- Front half of the cover round a robot's left shoulder.
- Datum: the robot's upright axis and the floor; x to its left, front −y.
- The frame's face at y −69 has 4.5 mm holes at (x 95, z 620) and (95, 778), screwed from behind.
- The centre panel's side lies at x 68. The rear half meets this part at y = 0.
- The shoulder turns about a line along x at z 720. It sweeps a radius of 78 at x 205, and less nearer the chest. The upper arm also swings forward.
- A strut's rail lies on top, rising outward by 22°. Two M3 screws hold it, at x 100 and 140, y −41.
- A dark decorative plate is glued to the front.
- Bumps only; in plain sight. Ten a year.

A large cover at ten a year is printed, and PETG is tough enough for bumps and takes heat-set inserts. The shell is faceted, with a 3 mm wall.

Two bosses, 12 mm across, reach back to the frame's face and hold M4 inserts, so no screw shows in front. Two pads under the sloping top hold M3 inserts for the rail.

Round the shoulder stands a collar with a wall of 3.5 to 3.9 mm. Its inside widens from 78 mm radius at x 140 to 82 at x 176, which leaves the joint free. The collar is cut off at 31°, furthest back at the front, where the upper arm swings forward.

The decorative grooves are 3.5 mm deep, more than the wall, so the shell is backed behind them and 2 mm remains. The glued plate gets a pocket 1.5 mm deep with a raised rib along its inner edge. A flank blends the top into the centre panel. The edges keep 0.3 mm to that panel and to the rear half.

The part in FreeCAD (millimetres):

```python
"""Chest front left."""

import math
import FreeCAD as App
import Part
from FreeCAD import Vector

SHOULDER_Z = 720
INSERT_LEN = {3: 4, 4: 6}
FRAME_Y = 65
WEB_T = 4
CHEST_SCREWS = ((95, 620), (95, 778))
WALL, COVER_GAP, COVER_M, BOSS_R = 3, 0.3, 4, 6
PANEL_W = 68
CHEST_CORNERS = ((40, -88, 781), (86, -88, 800), (178, -50, 838), (183, -52, 808), (88, -100, 752), (40, -103, 730), (99, -100, 742),
                 (124, -97, 632), (40, -103, 604), (40, -68, 562), (148, -84, 762), (153, -84, 690))
CHEST_TIPS = ((158, -36, 614), (160, -52, 650), (203, 66, 628), (212, 74, 657))  # under the arm the side reaches further at the back than at the front
CHEST_GROOVES, GROOVE_DEPTH = (((96, 744), (103, 744), (129, 630), (122, 630)), ((76, 735), (81, 735), (81, 620), (76, 620))), 3.5
CHEST_RIB, RIB_H = ((74, 752), (85, 752), (85, 795), (74, 791)), 2.5  # borders the inset
CHEST_FLANK, FLANK_DEPTH = ((60, 788), (77, 795), (77, 812), (71, 852), (60, 852)), 70  # blends the chest's top into the centre panel
CHEST_INSET, INSET_T = ((87, 794), (174, 831), (178, 808), (89, 756)), 1.5
COLLAR, COLLAR_WALL, COLLAR_CUT, COLLAR_RAKE = ((78, 140), (83, 183), (88, 211)), 4, 176, 31  # flared bore as radius, x; the slanted cut crosses y = 0 at that x
RAIL_Y = (-52, -30)
RAIL_SCREWS = (100, 140)
ALONG_Y = App.Rotation(Vector(1, 0, 0), -90)


def prism(outline, y, depth):
    """An outline of (x, z) corners at that y, extruded toward -y."""
    points = [Vector(x, y, z) for x, z in outline]
    return Part.Face(Part.makePolygon(points + points[:1])).extrude(Vector(0, -depth, 0))


def spun(*contour):
    """A piece turned about the shoulder's axis from its (radius, x) corners."""
    points = [Vector(x, 0, SHOULDER_Z - r) for r, x in contour]
    return Part.Face(Part.makePolygon(points + points[:1])).revolve(Vector(0, 0, SHOULDER_Z), Vector(1, 0, 0), 360)


def peg(at, d, z0, z1):
    return Part.makeCylinder(d / 2, z1 - z0, Vector(0, 0, z0)).transformed(at.toMatrix())


def slab(x, y, z):
    """A box between two values on each axis."""
    x, y, z = sorted(x), sorted(y), sorted(z)
    return Part.makeBox(x[1] - x[0], y[1] - y[0], z[1] - z[0], Vector(x[0], y[0], z[0]))


def insert_holes(places, m, spare=3):
    return [peg(at, m + 1, -INSERT_LEN[m] - spare, 0) for at in places]


def bosses(places, r, length, within):
    """Bosses that end at the places and run along their -z into the wall."""
    return [peg(at, 2 * r, -length, 0).common(within) for at in places]


def facets(corners):
    """The planes of the convex body that has these corners, as (outward normal, distance)."""
    points = [Vector(*corner) for corner in corners]
    planes = []
    for i, a in enumerate(points):
        for j in range(i + 1, len(points)):
            for c in points[j + 1:]:
                normal = (points[j] - a).cross(c - a)
                if normal.Length < 1e-9:
                    continue
                normal.normalize()
                heights = [normal.dot(p - a) for p in points]
                if max(heights) >= 1e-6:
                    if min(heights) <= -1e-6:
                        continue
                    normal = normal * -1
                if all((normal - other).Length > 1e-5 for other, _ in planes):
                    planes.append((normal, normal.dot(a)))
    return planes


def meeting_points(planes):
    """The corners of the convex body behind all the planes."""
    points = []
    for i, (a, da) in enumerate(planes):
        for j in range(i + 1, len(planes)):
            b, db = planes[j]
            ab = a.cross(b)
            for c, dc in planes[j + 1:]:
                size = ab.dot(c)
                if abs(size) < 1e-7:
                    continue
                point = (b.cross(c) * da + c.cross(a) * db + ab * dc) * (1 / size)
                if all(n.dot(point) < d + 1e-6 for n, d in planes) and all((point - p).Length > 1e-5 for p in points):
                    points.append(point)
    return points


def faceted(corners, wall=0.0):
    """The convex body through the corners, with every facet moved in by wall."""
    planes = [(normal, distance - wall) for normal, distance in facets(corners)]
    points = meeting_points(planes)
    faces = []
    for normal, distance in planes:
        rim = [p for p in points if abs(normal.dot(p) - distance) < 1e-5]
        if len(rim) < 3:
            continue
        centre = Vector(0, 0, 0)
        for p in rim:
            centre = centre + p * (1 / len(rim))
        u = rim[0] - centre
        v = normal.cross(u)
        rim.sort(key=lambda p: math.atan2(v.dot(p - centre), u.dot(p - centre)))
        faces.append(Part.Face(Part.makePolygon(rim + rim[:1])))
    body = Part.Solid(Part.Shell(faces))
    if body.Volume < 0:
        body.reverse()
    return body


def chest(wall=0.0):
    return faceted(CHEST_CORNERS + tuple((x, -y, z) for x, y, z in CHEST_CORNERS) + CHEST_TIPS, wall)


CHEST = chest()


def chest_skin(outline, depth):
    """The outer skin of the chest's front within an outline."""
    return prism(outline, -20, 120).cut(CHEST.translated(Vector(0, depth, 0)))


def chest_side():
    """The front half of the left side of the chest, with its half of the shoulder's collar."""
    inner, mouth = COLLAR[0], COLLAR[-1]
    tube = spun((0, inner[1]), *((r + COLLAR_WALL, x) for r, x in COLLAR), (0, mouth[1]))
    rake = math.radians(COLLAR_RAKE)
    beyond = Part.makeBox(1000, 1000, 500, Vector(-500, -500, 0))
    beyond.Placement = App.Placement(Vector(COLLAR_CUT, 0, SHOULDER_Z),
                                     App.Rotation(Vector(0, 0, 1), Vector(math.cos(rake), -math.sin(rake), 0)))
    # the box's own corner offset is part of its geometry, so the placement turns it about the cut
    collar = tube.cut(beyond)
    bore = spun((0, inner[1] - 5), (inner[0], inner[1] - 5), *COLLAR[1:], (mouth[0], 250), (0, 250))
    shell = CHEST.fuse(collar).cut([chest(WALL).cut(tube), bore])
    return shell.common(slab((PANEL_W + COVER_GAP, 250), (-COVER_GAP / 2, -150), (500, 900)))


def on_shoulder(x, y):
    """A place on the sloping top of the chest's left side."""
    (x0, _, z0), (x1, _, z1) = CHEST_CORNERS[0], CHEST_CORNERS[2]
    slope = math.degrees(math.atan2(z1 - z0, x1 - x0))
    return App.Placement(Vector(x, y, z0 + (z1 - z0) * (x - x0) / (x1 - x0)), App.Rotation(Vector(0, 1, 0), -slope))


rail_screws = [on_shoulder(x, sum(RAIL_Y) / 2) for x in RAIL_SCREWS]
seats = [App.Placement(Vector(x, -FRAME_Y - WEB_T, z), ALONG_Y) for x, z in CHEST_SCREWS]

added = bosses(seats, BOSS_R, 50, chest(2.2))
added += [peg(at, 10, -9, -1) for at in rail_screws]
backing_limit = chest(1)
for groove in CHEST_GROOVES:
    backing = [(x + dx, z + dz) for (x, z), dx, dz in zip(groove, (-2, 2, 2, -2), (2, 2, -2, -2))]
    added.append(chest_skin(backing, GROOVE_DEPTH + 2).common(backing_limit))
recesses = [chest_skin(groove, GROOVE_DEPTH) for groove in CHEST_GROOVES]
recesses.append(chest_skin(CHEST_INSET, INSET_T))
rib = chest_skin(CHEST_RIB, 1.5).common(CHEST.translated(Vector(0, -RIB_H, 0)))
flank = prism(CHEST_FLANK, -COVER_GAP / 2, FLANK_DEPTH).common(slab((PANEL_W + COVER_GAP, 100), (-100, 0), (700, 900)))

shell = chest_side().fuse(added).cut(recesses)
shell = shell.fuse([rib, flank])
shell = shell.cut(insert_holes(seats, COVER_M) + insert_holes(rail_screws, 3))

result = shell.removeSplitter()
Part.show(result)
```
